- The link between a robot thumb's two bending hinges, 48 mm apart; it is also the housing for a gearmotor.
- Datum: middle of the outer hinge, axis x; y toward the thumb's back, z toward the inner hinge.
- Outer hinge: a bronze bush, 4 mm outside, between cheeks 9.7 mm apart. It bends from 0 to 85 degrees. A link with a 4.4 mm wide eye pushes a 2 mm pin at y = 2.9, z = -3.4, with up to 390 N. A rod magnet, 1.5 × 6 mm, sits at y = -3.1, z = -1.4.
- Motor: 10 mm across, axis at y = 2.3, from z = 6.3 upward. A circuit board covers its front.
- A steel fork comes down to z = 21.5. It has a step at y = 8.1 with M1.6 threads at x = ±3.6, z = 24.5, and side lugs whose upper faces are at z = 23.9.
- The skin leaves 12.7 mm of width, from y = -4.9 to 9.6.
- Load: 24 N toward the thumb's back, 43 mm beyond the outer hinge.
- Yearly need: 200.

The motor fills most of the section, so the thumb's bending has to run round it. I make a channel with the motor inside, closed at the back and open at the front for the board, and grow the hinge's tongue from its end. It is milled from 7075; 200 a year justify no tool.

The channel is 12.4 mm wide with a 10.2 mm bore, which leaves 1.1 mm in the sides and 2 mm in the back. A 1.3 mm floor at z = 4.9 to 6.2 ends just under the motor. Load passes from the 7 mm tongue into the thin walls there, so the corner is blended with 2 mm outside and 1.5 mm inside.

At the other end hooks catch the fork's lugs, and two countersunk screws pull the back against its step. The hooks and screws share the bending, so two M1.6 screws are enough.

The tongue has a 4.6 mm notch for the link; its 1.2 mm ears see 390 / 4.8 = 81 MPa.

The part in CadQuery (millimetres):

```python
"""Thumb carrier."""

import math
import cadquery as cq

AXIS = 2.3  # the motor's axis, behind the hinge
FORK_HALF = 6.2
FORK_BACK = 9.4
FORK_END = -26.5
PIN_D = 2
BUSH_D = 4
PRESS = 0.02
PIN_SEAT = PIN_D - PRESS
TONGUE_HALF = 3.5
TONGUE_R = 4.8
TONGUE_ROOT = 4.9
TONGUE_BACK = 7
LOBE = 2.1
NOTCH_HALF, NOTCH_FLOOR, CUP_FLOOR = 2.3, -2.6, 1.3
ROOT_ROUND, CUP_ROUND, CUP_FRONT = 2, 1.5, -1  # two blends that lead the thumb's bending from the tongue into the channel's walls, and the front edge of the floor beside the tongue
CRANK, CRANK_ANGLE, EYE = 4.5, -50, 2  # the linkage at this part's outer hinge: the crank, straight, and the radius of the link's eye
EYE_ROOM = 0.1
MAGNET_D = 1.5
MAGNET_R = 3.4
MAGNET_ANGLE = -155
SEAT_Y, SEAT_TOP, SEAT_X, SEAT_Z = 8.1, -20.5, 3.6, -23.5  # the step and two threads that the fork is held by; the fork's heights count from the inner hinge
END_HALF, LUG_BACK, LUG_TOP, HOOK_PLAY = 5.05, -0.4, -24.1, 0.05  # the fork's end, with a lug on each side for a carrier's hooks
BOARD_Y = -2.8
SINK_D = 3.3
SCREW_HOLE = 1.7
THUMB_SEGMENT = 48
NOTCH_CUTTER = 14


def polar(r, degrees, centre=(0, 0)):
    return centre[0] + r * math.cos(math.radians(degrees)), centre[1] + r * math.sin(math.radians(degrees))


MAGNET_AT = polar(MAGNET_R, MAGNET_ANGLE)
CRANK_PIN = polar(CRANK, CRANK_ANGLE)
SCALLOP = polar(CRANK - EYE - EYE_ROOM + NOTCH_CUTTER / 2, CRANK_ANGLE)  # the notch is deeper under a short link's eye: its cutter's centre there
LOBE_SLOPE = 45  # from the crank's lobe to the tongue's back


def tongue(top):
    """The tongue that turns in a fork, with its crank and the notch for the link."""
    belly = CRANK_ANGLE - math.degrees(math.acos((TONGUE_R - LOBE) / CRANK))
    lobe_end = polar(LOBE, -LOBE_SLOPE, CRANK_PIN)
    corner_z = lobe_end[1] + (TONGUE_BACK - lobe_end[0]) / math.tan(math.radians(LOBE_SLOPE))
    body = (
        cq.Workplane("YZ", origin=(-TONGUE_HALF, 0, 0))
        .moveTo(-TONGUE_R, top)
        .lineTo(-TONGUE_R, 0)
        .threePointArc(polar(TONGUE_R, (belly - 180) / 2), polar(TONGUE_R, belly))
        .lineTo(*polar(LOBE, belly, CRANK_PIN))
        .threePointArc(polar(LOBE, (belly - LOBE_SLOPE) / 2, CRANK_PIN), lobe_end)
        .lineTo(TONGUE_BACK, corner_z)
        .lineTo(TONGUE_BACK, top)
        .close()
        .extrude(2 * TONGUE_HALF)
        .edges("|X")
        .edges(cq.selectors.NearestToPointSelector((0, TONGUE_BACK, corner_z)))
        .fillet(5)
    )
    notch = cq.Workplane(origin=(0, 0, NOTCH_FLOOR)).rect(2 * NOTCH_HALF, 20).extrude(-6)
    scallop = (
        cq.Workplane("YZ", origin=(-NOTCH_HALF, 0, 0))
        .moveTo(*SCALLOP)
        .circle(NOTCH_CUTTER / 2)
        .extrude(2 * NOTCH_HALF)
    )
    side = cq.Workplane("YZ", origin=(TONGUE_HALF, 0, 0))
    return (
        body.cut(notch)
        .cut(scallop)
        .copyWorkplane(side)
        .pushPoints([(0, 0)])
        .cskHole(BUSH_D, BUSH_D + 0.4, 90)
        .copyWorkplane(side)
        .pushPoints([CRANK_PIN])
        .cskHole(PIN_SEAT, PIN_SEAT + 0.3, 90)
        .copyWorkplane(side)
        .pushPoints([MAGNET_AT])
        .hole(MAGNET_D + 0.05)
    )


length = THUMB_SEGMENT

cup, half, hook, throat = TONGUE_ROOT + CUP_FLOOR, END_HALF + HOOK_PLAY, length + LUG_TOP + HOOK_PLAY, LUG_BACK + 0.1
wide, low = TONGUE_HALF + ROOT_ROUND, TONGUE_ROOT - ROOT_ROUND

# The floor beside the tongue, blended into its sides
root = (
    cq.Workplane("XZ", origin=(0, TONGUE_BACK, 0))
    .moveTo(0, low)
    .lineTo(TONGUE_HALF, low)
    .threePointArc(polar(ROOT_ROUND, 135, (wide, low)), (wide, TONGUE_ROOT))
    .lineTo(FORK_HALF, TONGUE_ROOT)
    .lineTo(FORK_HALF, cup)
    .lineTo(0, cup)
    .mirrorY()
    .extrude(TONGUE_BACK - CUP_FRONT)
)

# The fork's front, cut back below the lugs
front = (
    cq.Workplane("YZ", origin=(-7, 0, 0))
    .polyline([(-6, 0), (CUP_FRONT, 0), (CUP_FRONT, cup + 2), (throat, cup + 6), (throat, hook), (-6, hook)])
    .close()
    .extrude(14)
    .edges(cq.selectors.BoxSelector((-1, -2, cup + 1), (1, 0, cup + 7)))
    .fillet(6)
    .edges("|X")
    .edges(cq.selectors.NearestToPointSelector((0, throat, hook)))
    .fillet(1.05)
)

# The channel for the motor, round at the back and open to the front
channel = (
    cq.Workplane(origin=(0, AXIS, cup))
    .circle(half)
    .extrude(length - cup)
    .faces("<Z")
    .edges()
    .fillet(CUP_ROUND)
)
opening = (
    cq.Workplane(origin=(0, -8, cup))
    .box(2 * half, AXIS + 8, length - cup, centered=(True, False, False))
    .edges("|Y and <Z")
    .fillet(CUP_ROUND)
)

# The seat of the next fork's end
seat = (
    cq.Workplane(origin=(0, -8, length + FORK_END - 0.1))
    .box(2 * half, SEAT_Y + 8, 0.1 - FORK_END, centered=(True, False, False))
    .edges("|Z and >Y")
    .fillet(1.05)
)

part = (
    cq.Workplane(origin=(0, BOARD_Y + 0.2, TONGUE_ROOT))
    .box(2 * FORK_HALF, FORK_BACK - BOARD_Y - 0.2, length + SEAT_TOP - TONGUE_ROOT, centered=(True, False, False))
    .edges("|Z and >Y")
    .fillet(2)
    .cut(front)
    .union(tongue(cup))
    .union(root)
    .cut(channel)
    .cut(opening)
    .cut(seat)
    .copyWorkplane(cq.Workplane("ZX", origin=(0, FORK_BACK, length + SEAT_Z)))
    .pushPoints([(0, -SEAT_X), (0, SEAT_X)])
    .cskHole(SCREW_HOLE, SINK_D, 90, depth=FORK_BACK - SEAT_Y)
)

result = part
```
